A heated cabinet, 675 mm wide, needs a front door, 800 a year, in the space from 109 to 546 mm above the bench, that shows the chamber through a 640 × 424 × 6 mm pane of 1.9 kg, centred 327 mm up and bedded on 1 mm tape, with fixing holes 598 × 220 mm apart for 15 mm M4 studs. It swings on two hinges at the left, 190 and 464 mm up, whose axis is 340 mm from the cabinet's middle and whose M3 screws, two to a hinge and 40 mm apart in height, enter its edge 10 mm ahead of the chamber's mouth; a 25 N magnetic catch, 329 mm right of the middle, meets it 18.5 mm ahead of the mouth, helped open by 4 N of gasket. It must open by hand with no more than 30 N, and its handle must stand an accidental push of 150 N at the middle of the grip.

I fold the door as a shallow pan from DC01 steel, laser-cut and powder-coated. Steel lets the magnet grip the sheet itself, with no strike plate. The pan is 17 mm deep, so the 15 mm studs end 0.5 mm inside its rear edge.

The window is 572 × 332 mm. The handle is a tab 100 mm high, bent out of the window's own waste at the right, so it costs no extra part. It stands 22 mm forward and leaves 23 mm for fingers in front of the pane. Its grip is about 587 mm from the hinges, so opening takes (25 − 4) × 669/587 = 24 N.

The tab sets the gauge. A push of 150 N, 34 mm from the window's edge, gives 5100 N mm. On 100 × 1.5²/6 = 37.5 mm³ that is at most 136 MPa. In 1.2 mm sheet the same sum gives 213 MPa, above the 140 MPa yield that is safe to assume for DC01.

Glazed, the door weighs about 3.8 kg, which loads each hinge sideways with 37 × 340/274 = 46 N.

CAD program (build123d, mm):

```python
"""Door."""

from build123d import *

HALF = 337.5
CLINCH_M3 = 4.2
DOOR_FRONT, DOOR_BACK, DOOR_LOW, DOOR_HIGH = -20, -3, 111, 544
DOOR_T = 1.5  # its tab bears a push of 150 N
WINDOW_Z, WINDOW_H, WINDOW_R = 327, 332, 10
DOOR_WINDOW_W = 572
TAB_H, TAB_ROOT, TAB_KNEE, TAB_TIP, TAB_OUT = 100, 277, 267, 237, 22
LEAF_T, HINGE_Z, HINGE_PITCH, LEAF_HOLES = 2.5, (190, 464), 40, (15, -8.5)
LEFT = Rot(0, -90, 0)
HINGES = [Pos(-HALF - LEAF_T, DOOR_BACK / 2, z) for z in HINGE_Z]
HINGE_SCREWS = [hinge * Pos(0, y, s * HINGE_PITCH / 2) * LEFT for y in LEAF_HOLES for hinge in HINGES for s in (-1, 1)]


def folded(plane, span, t, *corners, radius=None):
    """Sheet t thick, lying to the left of a line through the corners, bent at each of them."""
    radii = ((radius or t) + t, radius or t)
    line, across = [Vector(corner) for corner in corners], Vector(*map(abs, plane.z_dir))
    lefts = [Vector(0, 0, 1).cross(b - a).normalized() for a, b in zip(line, line[1:])]
    inner = [p + (a + b) * t / (1 + a.dot(b)) for p, a, b in zip(line, lefts[:1] + lefts, lefts + lefts[-1:])]
    with BuildSketch(Plane(across * span[0], plane.x_dir, plane.z_dir)) as section:
        Polygon(*line, *inner[::-1], align=None)
        for p, q, a, b in zip(line[1:], inner[1:], lefts, lefts[1:]):
            for corner, r in zip((p, q), radii if a.cross(b).Z > 0 else radii[::-1]):
                fillet(section.vertices().sort_by_distance(corner)[0], r)
    extrude(section.sketch, span[1] - span[0], dir=across)


def block(xs, ys, zs, mode=Mode.ADD):
    with Locations((sum(xs) / 2, sum(ys) / 2, sum(zs) / 2)):
        Box(*(abs(b - a) for a, b in (xs, ys, zs)), mode=mode)


def pierce(places, d, depth=5):
    with Locations(*places):
        Hole(d / 2, depth)


front, tab = DOOR_FRONT, (WINDOW_Z - TAB_H / 2, WINDOW_Z + TAB_H / 2)
with BuildPart() as door:
    folded(Plane.XY, (DOOR_LOW + 2 * DOOR_T, DOOR_HIGH - 2 * DOOR_T), DOOR_T, (-HALF, DOOR_BACK), (-HALF, front), (HALF, front), (HALF, DOOR_BACK))
    folded(Plane.YZ, (-HALF + 2 * DOOR_T, HALF - 2 * DOOR_T), DOOR_T, (DOOR_BACK, DOOR_HIGH), (front, DOOR_HIGH), (front, DOOR_LOW), (DOOR_BACK, DOOR_LOW))
    for s in (-1, 1):  # the side flanges close the corners
        block((s * (HALF - DOOR_T), s * HALF), (front + 2 * DOOR_T, DOOR_BACK), (DOOR_LOW, DOOR_HIGH))
    with BuildSketch(Plane.XZ.offset(-front)) as window:
        with Locations((0, WINDOW_Z)):
            RectangleRounded(DOOR_WINDOW_W, WINDOW_H, WINDOW_R)
        with Locations((TAB_ROOT + 12, WINDOW_Z)):
            Rectangle(20, TAB_H, mode=Mode.SUBTRACT)
        fillet([v for v in window.vertices().group_by(Axis.X)[-1] if abs(v.Y - WINDOW_Z) < TAB_H], 6)
    extrude(amount=-DOOR_T, mode=Mode.SUBTRACT)
    folded(Plane.XY, tab, DOOR_T, (TAB_TIP, front - TAB_OUT), (TAB_KNEE, front - TAB_OUT), (TAB_ROOT, front), (TAB_ROOT + 9, front))
    fillet(door.edges().filter_by(Axis.Y).filter_by_position(Axis.X, TAB_TIP - 1, TAB_TIP + 1), 5)
    pierce(HINGE_SCREWS[4:], CLINCH_M3)

result = door.part
```
